An arm with a grinding spindle swings down 110 degrees about a level hinge pin of 25 mm diameter, and when down it pulls with 65 N m; a spring round the pin should carry at least 40 N m of that, yet never lift the arm from there by itself. Between the two hinge lugs there are 84 mm, and the spring's ends go into holes that we drill to suit, both square to a 30 mm radius from the pin's axis: one 6 mm from the left lug, straight down into the housing behind the pin, with its floor 55 mm from the end of that radius, the other 78 mm from that lug, upward into the arm, with its floor 59 mm from there and, with the arm up, 20 degrees further round. The arm moves a few times a day, in oil mist, and we build 200 machines a year.

The holes already suggest a torsion spring, coiled round the pin with straight legs that leave at a tangent. Its mean diameter is then 60 mm, and the wire and the number of coils are left to choose.

With 8 mm wire and 8 coils, or 8.3 with the legs' share, 110 degrees of swing give E d⁴ / (10.8 D n) x 110/360 = 48 N m. That is above the 40 asked for and safely below the arm's 65. The bending stress is 32 M / (π d³), about 960 N/mm², which calls for spring steel.

Lowering the arm winds the coils up, so they grow in number and shrink in diameter. A pitch of 8.9 mm leaves gaps for this, and the inside stays far from the pin. The coils take 80 of the 84 mm between the lugs. The legs are 54 and 58 mm long, each 1 mm short of its hole's floor. The spring is wound from wire and blackened.

CAD program (CadQuery, mm):

```python
"""Bracket spring. Torsion spring: lowered, it bears 48 of the bracket's 65 Nm; a hand on the spindle's housing, 264 from the pin's axis, lifts with about 165 N at most, near the middle of the swing.

Drawn with the arm up. z runs along the pin's axis to the right, with the left lug's inner face at z = -146; x points to the rear and y up."""

import cadquery as cq

BRACKET_SWING = 110
SPRING_R, SPRING_WIRE, SPRING_X, SPRING_COILS, SPRING_LEGS = 30, 8, (-140, -68), 8, (54, 58)
SIDES = (-1, 1)

SPRING_END = 130 - BRACKET_SWING
SPRING_PITCH = (SPRING_X[1] - SPRING_X[0]) / (SPRING_COILS + SPRING_END / 360)
SPRING_TIPS = [
    (cq.Location((0, 0, 0), (0, 0, 1), turn) * cq.Location((SPRING_R, s * leg, z))).toTuple()[0]
    for s, turn, z, leg in zip(SIDES, (0, SPRING_END), SPRING_X, SPRING_LEGS)
]

coils = cq.Wire.makeHelix(
    SPRING_PITCH, SPRING_X[1] - SPRING_X[0], SPRING_R, cq.Vector(0, 0, SPRING_X[0])
).Edges()[0]
path = cq.Wire.assembleEdges(
    [
        cq.Edge.makeLine(cq.Vector(*SPRING_TIPS[0]), coils.startPoint()),
        coils,
        cq.Edge.makeLine(coils.endPoint(), cq.Vector(*SPRING_TIPS[1])),
    ]
)

spring = (
    cq.Workplane("ZX", origin=SPRING_TIPS[0])
    .circle(SPRING_WIRE / 2)
    .sweep(path, transition="transformed")
)

result = spring
```
